At each end of a 100 kg patrol robot, a cross bar is the first thing to touch an obstacle. Two swinging arms carry it, 98 mm to either side of its middle, in eyes 15 mm wide with a bore of 24.25; an upright 6 mm pin through each eye has to lock the bar against turning. Plastic sleeves with a bore of 24.8 must turn freely on it between and outside the arms.

It should guard at least 580 mm of the robot's width and stay within 630. In the worst case the wheels push it against a post with 950 N, horizontally, 295 mm from the middle. It then also passes 91 N m of twist from one arm to the other. It works in rain and road salt, and 200 are made a year.

The post near one end sets the section. Bending at the arm is 950 × 197 = 187 N m, with 91 N m of twist on top. A tube of 24 × 3 mm has a section modulus of about 930 mm³, so the two together give some 220 MPa. S355 bears that with a margin of 1.6.

A solid bar would be stronger but would weigh 2.2 kg instead of 0.95, and the arms have to swing that mass.

The outside diameter of 24 slides into the eyes and leaves the sleeves 0.8 mm of play. The tube is sawn to 610 mm. Apart from that it has only two 6 mm cross holes, 98 mm from the middle. They run upright, so a horizontal push finds them near the neutral axis, where they cost hardly any bending strength.

Bare S355 would rust in road salt and bind the sleeves, so the bar is zinc-plated once it is sawn and drilled. The 0.25 mm of play in the eyes leaves room for the coat.

CAD program (CadQuery, mm):

```python
"""Bumper bar, along z with its middle at the origin. On the robot it lies across, and y, here named AFT, points up."""

import cadquery as cq

SIDES = (1, -1)
AFT = (0, 1, 0)
ARM_X = 98
BAR_D = 24
BAR_WALL = 3
BAR_L = 610
BAR_PIN = (6, 32)

bar = (
    cq.Workplane("XY", origin=(0, 0, -BAR_L / 2))
    .circle(BAR_D / 2)
    .circle(BAR_D / 2 - BAR_WALL)
    .extrude(BAR_L)
)

pins = (
    cq.Workplane(cq.Plane(origin=(0, 0, 0), xDir=(1, 0, 0), normal=AFT))
    .pushPoints([(0, side * ARM_X) for side in SIDES])
    .circle(BAR_PIN[0] / 2)
    .extrude(BAR_D, both=True)
)

result = bar.cut(pins)
```
